Liquid for a spinning atomizer disc arrives at one side of a round chamber, yet it must reach the disc evenly all round. Your part is the chamber's floor.

Take z = 0 at the chamber's top, down negative, in mm. The wall's bore is 50 mm across at its lower edge, z = −63, and narrows upward by 1° a side. A 3.2 mm hole pierces the wall at z = −44. The disc's motor hangs in the middle, 36 mm across, down to −46. From −61.5 the disc's hub, about 11 mm across, passes down through your part to the disc's face at −68.5. The disc's vanes begin 23.5 mm from the axis and reach up to −64.5.

Flow is 6 litres a minute; the disc turns at 12,000 rpm. Nothing may leak at the wall. The liquid is pesticide. We make 60,000 a year.

If the liquid simply ran through a wide hole, most would fall on the inlet's side. So the floor is a funnel whose mouth leaves a ring only 0.5 mm wide round the hub. At 0.1 litre a second through 18 mm² the liquid leaves at about 5.5 m/s. That takes some 0.15 bar, so the chamber stays full and feeds the ring from all sides.

The mouth reaches down to −66, 2.5 mm above the disc's face and well inside the vanes. The rim ends at −64, 0.5 mm above them.

A skirt 6 mm high fits the bore closely and is glued there, which seals it. A lug rises beside the motor to the hole in the wall, where one short screw pins it. That hole opens into the full chamber, above the skirt's seal, so the screw is set in the same glue, all round its thread and under its head. The motor cannot be taken out again past the glued floor.

I mould it in glass-filled nylon in a plain two-plate tool; only the lug's hole is drilled.

CAD program (CadQuery, mm):

```python
"""Distributor."""

import cadquery as cq

HEAD_D = 54
HEAD_H = 64
DISC_Z = -70.5
DISTRIBUTOR_HOLE = (0, 27.15 - 2.6, -44)  # screw that holds the distributor


def moulded_distributor():
    """A funnel whose mouth leaves a ring gap of 0.5 round the disc's hub. The gap backs the liquid up, so that it runs out evenly all round"""
    r, mouth = HEAD_D / 2 - 2.03, DISC_Z + 4.5
    funnel = (
        cq.Workplane("XZ")
        .polyline([
            (r, -HEAD_H), (r - 0.1, 6 - HEAD_H), (r - 1.7, 6 - HEAD_H), (r - 1.8, 2.4 - HEAD_H),
            (6.1, 1.6 - HEAD_H), (6, mouth), (7.6, mouth), (8, -HEAD_H),
        ])
        .close()
        .revolve(360, (0, 0), (0, 1))
    )
    z0, z1 = 1 - HEAD_H, DISTRIBUTOR_HOLE[2] + 3.5
    pad = (
        cq.Workplane("XY", origin=(0, r - (5.2 + 0.25) / 2, z0))
        .rect(2 * 3.4, 5.2 - 0.25)
        .extrude(z1 - z0, taper=1)
    )
    return funnel.union(pad)


drill = cq.Workplane("XZ", origin=DISTRIBUTOR_HOLE).circle(2.3 / 2).extrude(7)

result = moulded_distributor().cut(drill)
```
